We need a tiny coupling that turns a servo's angle sensor from its output gear. Any lost motion shows up as hunting, so there must be none.

The gear has a blind square socket, 3.8 mm wide with 0.3 mm corner radii and 6.0 mm deep, opening downward. From below, the sensor's shaft enters it by 1.7 mm. The shaft is 3 mm across and ends in a flat blade 1.6 mm thick and 2.0 mm long. The two axes may lie up to 0.2 mm apart in any direction, and the sensor must not be pushed sideways by that.

Torque is only the sensor's friction. Travel is 180°, back and forth, for the life of the servo. One per servo, 100,000 a year, pushed in by hand.

Offset without play suggests a sliding cross coupling, with springs in place of clearances. I make it in one piece with two crossed pairs of prongs.

The lower pair grips the blade in a 1.55 mm slot, 0.025 mm tight a side, and can slide along it. The upper pair is split by a 1.8 mm slit and spreads to 3.85 mm in the 3.8 mm socket. It can slide the other way, because the body is only 3.4 mm wide in that direction. That gives 0.2 mm each way across the blade and 0.4 mm along it, while each pair stays tight in rotation.

The slot is 3.2 mm deep and the slit 2.0 mm, which leaves 0.8 mm solid between them. Acetal is springy and slides well on metal. It is injection moulded and parted at its widest line, just under the tip, and the tapered tip helps it into the socket.

The model, in CadQuery:

```python
"""Drive key. The lower prongs face each other along y and the upper ones along x. It is widest just under its tip."""

import cadquery as cq

LENGTH = 40.7
LEAD_IN = 0.3
BREAK = 0.1
KEY_SOCKET, KEY_SOCKET_R, KEY_H = 3.8, 0.3, 6.0
KEY_FLOAT, KEY_GRIP = 0.2, 0.025  # a side
KEY_SLOT_DEPTH, KEY_SLIT_W, KEY_SLIT_DEPTH = 3.2, 1.8, 2.0
POT_BLADE_T = 1.6


def section(z, length, width):
    rounded = cq.Sketch().rect(length, width).vertices().fillet(KEY_SOCKET_R)
    return rounded.moved(cq.Location(cq.Vector(0, 0, z)))


def across(half):
    """A prism along x, from the +y half of its section as (y, z) corners; both ends of that lie on y = 0."""
    points = half + [(-y, z) for y, z in half[-2:0:-1]]
    return cq.Workplane("YZ").polyline(points).close().extrude(LENGTH, both=True)


across_tips, free, slot = KEY_SOCKET + 2 * KEY_GRIP, KEY_SOCKET - 2 * KEY_FLOAT, POT_BLADE_T - 2 * KEY_GRIP
key = (
    cq.Workplane("XY")
    .placeSketch(
        section(0, free, free - BREAK),
        section(KEY_H - LEAD_IN, across_tips, free),
        section(KEY_H, across_tips - 2 * LEAD_IN, free - BREAK),
    )
    .loft(ruled=True)
)
key = key.cut(across([(0, 0), (slot / 2 + LEAD_IN, 0), (slot / 2, LEAD_IN), (slot / 2, KEY_SLOT_DEPTH), (0, KEY_SLOT_DEPTH)]))
key = key.cut(
    cq.Workplane("XY", origin=(0, 0, KEY_H - KEY_SLIT_DEPTH))
    .box(KEY_SLIT_W, KEY_SOCKET, KEY_SLIT_DEPTH, centered=(True, True, False))
)

result = key
```
